This is the body of a servo motor. It holds the stator and joins two end shields. Measure from its front end face and the shaft axis.

- The shields seat on end faces 164 mm apart. Their spigots are 7 mm long and need bores of 84 H7 in front and 86 H7 behind, each closed by an O-ring.
- The steel stator is 85.10 to 85.12 mm across and 100 mm long. Its front face lies 33 mm back. It must not turn under 12 Nm at 100 °C.
- M4 screws reach 10.5 mm in. In front there are eight, at (±44.5, ±28.5) and (±28.5, ±44.5); behind, four at (±44.5, ±28.5).
- Four 13 mm screw heads on a 115 mm circle, at 45°, must pass alongside.
- A rating plate needs four 2 mm drive-rivet holes on top, 56 mm apart lengthwise and 40 across, centred 43.5 mm back.

Stay within a 110 mm square centred on the axis and keep it light. We need 6,000 a year.

The section can stay constant over 164 mm, so I extrude it in 6063-T6, saw it and bore it in one chucking. A casting would need draft, and the bores would have to remove it.

The outline is 100 mm over four flats 66 mm wide. Its corners are cut back to a radius of 50.2 mm, which clears the passing screw heads by 0.8 mm.

The bores step up from 84 to 85 to 86 mm, so the stator enters from the rear and stops on a 0.5 mm shoulder. An undercut beside the shoulder lets the stack sit flat. The stator seat is M7, which makes the fit 0.10 to 0.16 mm tight. Heating to 100 °C takes 0.08 mm of that, so it still grips.

Twelve lengthwise voids save about 0.37 kg and leave 2.5 mm of wall round the stator. The rivet holes open into these voids and not into the sealed bore. The M4 threads are 13 mm deep.

The part in CadQuery (millimetres):

```python
"""Housing. Its front end face is z = 0 and it runs toward -z, with y up.

The X_ values count from the motor's flange face, 14 mm in front of that end face.
"""

import math
import cadquery as cq

FRAME = 100                     # over the flats
BAND = 66                       # width of the four flats
RELIEF_R = 50.2                 # the corners clear the heads of ISO 4762 M8 mounting screws by 0.8
EDGE_R = 1.5
FLANGE_T = 14
HOUSING_L = 164
TIE_FAR, TIE_NEAR = 44.5, 28.5  # housing screws, from the axis
SIDE_TIES = [(i * TIE_FAR, j * TIE_NEAR) for i, j in ((1, 1), (-1, 1), (-1, -1), (1, -1))]
TOP_TIES = [(y, x) for x, y in SIDE_TIES]
X_HOUSING = -FLANGE_T
LEAD = 0.5                      # lead-in chamfers
M4 = 4
M4_CORE = 3.3
FRONT_SEAT_D, REAR_SEAT_D = 84, 86
SEAT_LEAD = 1.5                 # 18 degree lead-in for the O-rings
TIE_THREAD, TIE_DRILL = 13, 16
VOID_WALL, VOID_FROM, VOID_TO = 2.5, 10, 24     # voids in the extrusion
CORNER_VOID_W = 3
X_PLATE = -57.5
RIVETS = [(i * 28, j * 20) for i in (-1, 1) for j in (-1, 1)]
RIVET_D = 2
STATOR_D = 85
SHEET, SHEETS = 0.5, 200
STACK = SHEET * SHEETS
X_STACK = -47                   # its front face


def slope(length, angle):
    return length * math.tan(math.radians(angle))


def polar(radius, angle):
    return radius * math.cos(math.radians(angle)), radius * math.sin(math.radians(angle))


def turned(*points):
    """Half a section through z, from (radius, z) points, revolved about z."""
    return cq.Workplane("XZ").polyline(points).close().revolve(360, (0, 0, 0), (0, 1, 0))


def blind_hole(d, deep, core, drilled):
    """A tapped hole down from z = 0, with the drill's hole and point below the thread."""
    return turned((0, 0), (d / 2, 0), (d / 2, -deep), (core / 2, -deep), (core / 2, -drilled), (0, -drilled - slope(core / 2, 20)))


def housing_body():
    """Four flats with relieved corners."""
    return (
        cq.Workplane("XY").circle(RELIEF_R).extrude(-HOUSING_L)
        .intersect(cq.Workplane("XY").rect(FRAME, FRAME).extrude(-HOUSING_L))
        .union(cq.Workplane("XY").rect(FRAME, BAND).extrude(-HOUSING_L))
        .union(cq.Workplane("XY").rect(BAND, FRAME).extrude(-HOUSING_L))
        .edges("|Z").fillet(EDGE_R)
    )


Z_STACK_SEAT = X_STACK - X_HOUSING
Z_STACK_MOUTH = Z_STACK_SEAT - STACK - 1
UNDERCUT_L = 2.5                # beside the stator's shoulder
HOUSING_BORE = [(REAR_SEAT_D / 2 + LEAD, -HOUSING_L), (REAR_SEAT_D / 2, SEAT_LEAD - HOUSING_L), (REAR_SEAT_D / 2, Z_STACK_MOUTH - SEAT_LEAD), (STATOR_D / 2, Z_STACK_MOUTH),
                (STATOR_D / 2, Z_STACK_SEAT - UNDERCUT_L), (STATOR_D / 2 + 0.4, Z_STACK_SEAT - 1), (STATOR_D / 2 + 0.4, Z_STACK_SEAT), (FRONT_SEAT_D / 2, Z_STACK_SEAT),
                (FRONT_SEAT_D / 2, -SEAT_LEAD), (FRONT_SEAT_D / 2 + LEAD, 0)]


def flat_voids():
    """Two voids behind each half of the four flats."""
    middle = (VOID_FROM + VOID_TO) / 2
    long, wide = FRAME - 2 * VOID_WALL, VOID_TO - VOID_FROM
    return (
        cq.Workplane("XY").pushPoints([(0, -middle), (0, middle)]).rect(long, wide).extrude(-HOUSING_L)
        .union(cq.Workplane("XY").pushPoints([(-middle, 0), (middle, 0)]).rect(wide, long).extrude(-HOUSING_L))
        .cut(cq.Workplane("XY").circle(STATOR_D / 2 + VOID_WALL).extrude(-HOUSING_L))
        .edges("|Z").fillet(EDGE_R)
    )


def corner_void(corner):
    """A curved slot with round ends, centred on the angle "corner"."""
    inner = STATOR_D / 2 + VOID_WALL
    outer = inner + CORNER_VOID_W
    return (
        cq.Workplane("XY")
        .moveTo(*polar(inner, corner - 7))
        .threePointArc(polar(inner, corner), polar(inner, corner + 7))
        .tangentArcPoint(polar(outer, corner + 7), relative=False)
        .threePointArc(polar(outer, corner), polar(outer, corner - 7))
        .tangentArcPoint(polar(inner, corner - 7), relative=False)
        .close()
        .extrude(-HOUSING_L)
    )


housing = housing_body().cut(flat_voids())
for corner in (45, 135, 225, 315):
    housing = housing.cut(corner_void(corner))
housing = housing.cut(turned((0, -HOUSING_L), *HOUSING_BORE, (0, 0)))

tapped = blind_hole(M4, TIE_THREAD, M4_CORE, TIE_DRILL)
for x, y in SIDE_TIES + TOP_TIES:
    housing = housing.cut(tapped.translate((x, y, 0)))
rear_tapped = tapped.rotate((0, 0, 0), (1, 0, 0), 180)
for x, y in SIDE_TIES:
    housing = housing.cut(rear_tapped.translate((x, y, -HOUSING_L)))

rivet_holes = (
    cq.Workplane("XZ", origin=(0, FRAME / 2, 0))
    .pushPoints([(y, X_PLATE + x - X_HOUSING) for x, y in RIVETS])
    .circle(RIVET_D / 2)
    .extrude(VOID_WALL + 1)
)
housing = housing.cut(rivet_holes)

result = housing
```
